- Rotating ring that holds a framed wafer and corrects its angle.
- Datum: top of the fixed arm, z = 0, ring axis. Screw heads on a 292 mm circle reach z = -0.1.
- Bearing: inner ring 254 bore, 12.7 wide, from z = -19 to -6.3. A clamp below it needs six M4 threads on a 241 circle.
- Toothed belt 5M, 9 wide, z = 3.5 to 12.5; 12:1 from a 16-tooth pulley; 3.5 N m.
- Film frame: 250 bore, 296 outside, 276 across flats, underside at z = 42. Its film reaches 270 diameter underneath.
- A stretching ring, 240 outside, 228 bore, stands in the mount up to z = 48.
- Frame clamp: four M4 screws on a 290 circle. Two 3 mm pins at x = -129.5, y = -60.4 and 63.5.
- A 20 mm post works inside, up to 97 from the axis.
- 12 a year.

One piece takes bearing, belt and frame, so that the angle passes through no joint. It is a ring of about 300 mm, turned from 6061 aluminium; tooth gaps and holes are milled afterwards.

The post needs 97 + 10 = 107 mm of radius, and the 228 mm bore gives 114. The bearing seat is 254.03 mm, a light press, under a 262 mm shoulder. The foot ends 0.1 mm short of the bearing's face, so the clamp nips the bearing before it meets the mount.

Twelve to one asks for 192 teeth. They stand on a 12 mm band that starts 2 mm above the arm and clears the screw heads. The rim above is 299 mm, just under the tooth roots, so the cutter runs out freely.

On top the frame rests outside 272 mm. A 4 mm deep recess inside that keeps the film off the seat, and a lower step of 240 mm takes the stretching ring.

The model, in build123d:

```python
"""Wafer mount."""

import itertools
import math
from build123d import *

UP = (0, 0, 1)
DOWN = (0, 0, -1)


def pm(half, middle=0):
    return (middle - half, middle + half)


def grid(*values):
    """Every combination of the given x, y and z."""
    return list(itertools.product(*(v if isinstance(v, (tuple, list)) else (v,) for v in values)))


def circle(diameter, count, z, start=0):
    turns = [math.radians(start + k * 360 / count) for k in range(count)]
    return [(diameter / 2 * math.cos(a), diameter / 2 * math.sin(a), z) for a in turns]


def level(points, z):
    return [(p[0], p[1], z) for p in points]


TUBE = 80
BEARER_Z = 460
PAD_T = 12
ISOLATORS = grid((330, 920), pm(720), BEARER_Z + TUBE + PAD_T)
ISOLATOR_H = 98
GRANITE_T = 250
TABLE_Z = ISOLATORS[0][2] + ISOLATOR_H + GRANITE_T
SEAT_Z = 1089
PLATE_T = 20
GUIDE_H = 28
STOREY = GUIDE_H + PLATE_T
ARM_T = 25
ARM_Z = TABLE_Z + PLATE_T + 2 * STOREY + ARM_T
SEAT = SEAT_Z - ARM_Z
RING_BEARING, RING_SINK, RING_BORE, RING_D, EXPANDER_D = (254, 279.4, 12.7), 19, 228, 304, 240
RACE_NIP = 0.1
RACE_SHOULDER = 8
RACE_TOP = RING_BEARING[2] - RING_SINK
INNER_RACE_SCREWS = circle(241, 6, 0, 30)
FRAME_SEAT = SEAT - 6
CLAMP_SCREWS = circle(290, 4, 0)
FRAME_NOTCH_Y = (-60.4, 63.5)
FRAME_PINS, PIN_HOLE, BEARING_GRIP = grid(-129.5, FRAME_NOTCH_Y, 0), 2.98, 0.03
BELT_PITCH = 5
BELT_Z = (3.5, 12.5)
BELT_LINE = 0.57
RING_TEETH = 192
PULLEY_TEETH = 16
TOOTH_GAP = (3.2, 2.2)
TOOTH_TIP_R = 0.55
RING_R, PULLEY_R = (teeth * BELT_PITCH / math.tau - BELT_LINE for teeth in (RING_TEETH, PULLEY_TEETH))
CUT = Mode.SUBTRACT


def draw(sketch, corners):
    """Sketches an outline; a corner's third number is its radius."""
    Polygon(*[c[:2] for c in corners], align=None)
    for c in corners:
        if len(c) > 2 and c[2] > 0:
            fillet(sketch.vertices().sort_by_distance((c[0], c[1], 0))[0], c[2])


def bosses(d, points, length, way=UP, mode=Mode.ADD):
    with Locations(*[Plane(p, z_dir=way).location for p in points]):
        Cylinder(d / 2, length, align=(Align.CENTER, Align.CENTER, Align.MIN), mode=mode)


def holes(d, points, depth, way=DOWN):
    bosses(d, points, depth, way, CUT)


def turned(profile, mode=Mode.ADD):
    """Revolves a profile of (diameter, z) about z; a corner's third number is its radius."""
    with BuildSketch(Plane.XZ) as half:
        draw(half, [(d / 2, *rest) for d, *rest in profile])
    revolve(half.sketch, Axis.Z, mode=mode)


seat, shoulder, teeth_z = RING_BEARING[0] + BEARING_GRIP, RING_BEARING[0] + RACE_SHOULDER, (BELT_Z[0] - 1.5, BELT_Z[1] + 1.5)
foot, rim = RACE_NIP - RING_SINK, RING_D - 5
with BuildPart() as part:
    turned([(RING_BORE, foot), (seat - 1, foot), (seat, foot + 1.5), (seat, RACE_TOP), (shoulder, RACE_TOP), (shoulder, teeth_z[0]),
            (rim, teeth_z[0]), (rim, FRAME_SEAT), (272, FRAME_SEAT),
            (272, FRAME_SEAT - 4), (EXPANDER_D, FRAME_SEAT - 4), (EXPANDER_D, FRAME_SEAT - 10), (RING_BORE, FRAME_SEAT - 10)])
    with BuildSketch(mode=Mode.PRIVATE) as tooth:  # between two 5M tooth gaps
        draw(tooth, [(0, 0), *circle(2 * RING_R + 2, RING_TEETH, 0)[:2]])
        Circle(RING_R, mode=Mode.INTERSECT)
        Circle(rim / 2, mode=CUT)
        with PolarLocations(RING_R, 2, 0, 360 / RING_TEETH, endpoint=True):
            SlotOverall(2 * TOOTH_GAP[1], TOOTH_GAP[0], mode=CUT)
        fillet(tooth.vertices().sort_by(Axis.X)[-2:], TOOTH_TIP_R)
    with BuildSketch(Plane.XY.offset(teeth_z[0])), PolarLocations(0, RING_TEETH):
        add(tooth.sketch)
    extrude(amount=teeth_z[1] - teeth_z[0])
    holes(PIN_HOLE, level(FRAME_PINS, FRAME_SEAT), 7)
    holes(4, level(CLAMP_SCREWS, FRAME_SEAT), 18)
    holes(4, level(INNER_RACE_SCREWS, foot), 12, UP)

result = part.part
```
